This cross-member carries the front of a wheelbarrow's tray floor between two frame rails.

- Datum: the barrow's centre line and the plane through the rails' centre lines.
- The rails are flat-oval tubes, 38 mm high and 20 mm wide, rounded to a 10 mm radius above and below. At this place their centres are 130 mm to each side, and each spreads 11° towards the rear.
- The floor lies on the rails' crowns, 19 mm above the datum plane, and must rest on this part too.
- Both ends are welded to the rails, and the floor to the top.
- Worst load: 2,450 N on the middle.
- Rain and wet cement get underneath; nothing may collect.
- Yearly need: 20,000.

The span between the rails' flanks is about 240 mm, so 2,450 N in the middle bends the part with 147 Nm. A flat strip would be far too weak. A channel folded from 2 mm S235, 50 mm wide and 28 mm deep, has a section modulus of about 800 mm³ and sees some 185 MPa, below the 235 MPa yield.

The channel is open below, so it holds no water. Its web lies level with the rails' crowns and gives the floor a flat seat. The 28 mm depth takes the flanges down to the lower end of the rails' flat flanks.

The blank is cut with the web's ends on the 11° spread and the flanges coped to the oval, so that the gaps stay small enough to weld. The bends have an outside radius of 4 mm. It is powder coated.

The part in CadQuery (millimetres):

```python
"""Front bearer. The web lies level with the rails' crowns and follows their spread; the flanges are coped to their oval."""

from math import cos, radians, sqrt, tan
import cadquery as cq

OVAL_H = 38
OVAL_W = 20
RAIL_X, FORK_L = 78, 311  # from the frame's front cross tube the rails run parallel for FORK_L, RAIL_X to each side of the middle; then they spread
SPLAY = 11
BEARER_W, BEARER_T, BEARER_R = 50, 2, 4  # radius: outside the bends
FRONT_BEARER_H = 28
FRONT_BEARER_U = 580  # from the frame's front cross tube to the middle of this part, along the barrow's centre line


def bearer_half(u, z=0):
    """From the middle to the rail's inner face, z above the rail's centre line."""
    bulge = sqrt((OVAL_W / 2) ** 2 - max(z - (OVAL_H - OVAL_W) / 2, 0) ** 2)
    return RAIL_X + (u - FORK_L) * tan(radians(SPLAY)) - bulge / cos(radians(SPLAY))


u = FRONT_BEARER_U
depth = FRONT_BEARER_H

under, knee, flat = OVAL_H / 2 - BEARER_T, OVAL_H / 2 - BEARER_R, BEARER_W / 2 - BEARER_R
bearer = (
    cq.Workplane("XY")
    .workplane(offset=under)
    .polyline([(x * bearer_half(u + y * flat, under), y * flat) for x, y in ((-1, -1), (1, -1), (1, 1), (-1, 1))])
    .close()
    .extrude(BEARER_T)
)
inner_r = BEARER_R - BEARER_T
for side in (1, -1):
    y = side * (BEARER_W - BEARER_T) / 2
    front = u + y - BEARER_T / 2  # this face of the flange meets the rail
    half, rail = bearer_half(front, knee), bearer_half(front) + OVAL_W / 2
    flange = (
        cq.Workplane("YZ")
        .moveTo(side * flat, OVAL_H / 2)
        .threePointArc(
            (side * (flat + BEARER_R * sqrt(0.5)), knee + BEARER_R * sqrt(0.5)),
            (side * BEARER_W / 2, knee),
        )
        .lineTo(side * BEARER_W / 2, OVAL_H / 2 - depth)
        .lineTo(side * (BEARER_W / 2 - BEARER_T), OVAL_H / 2 - depth)
        .lineTo(side * (BEARER_W / 2 - BEARER_T), knee)
        .threePointArc(
            (side * (flat + inner_r * sqrt(0.5)), knee + inner_r * sqrt(0.5)),
            (side * flat, under),
        )
        .close()
        .extrude(half, both=True)
    )
    rails = (
        cq.Workplane("XZ")
        .workplane(offset=-y)
        .pushPoints([(rail, 0), (-rail, 0)])
        .slot2D(OVAL_H, OVAL_W, 90)
        .extrude(BEARER_T, both=True)
    )
    bearer = bearer.union(flange).cut(rails)

result = bearer
```
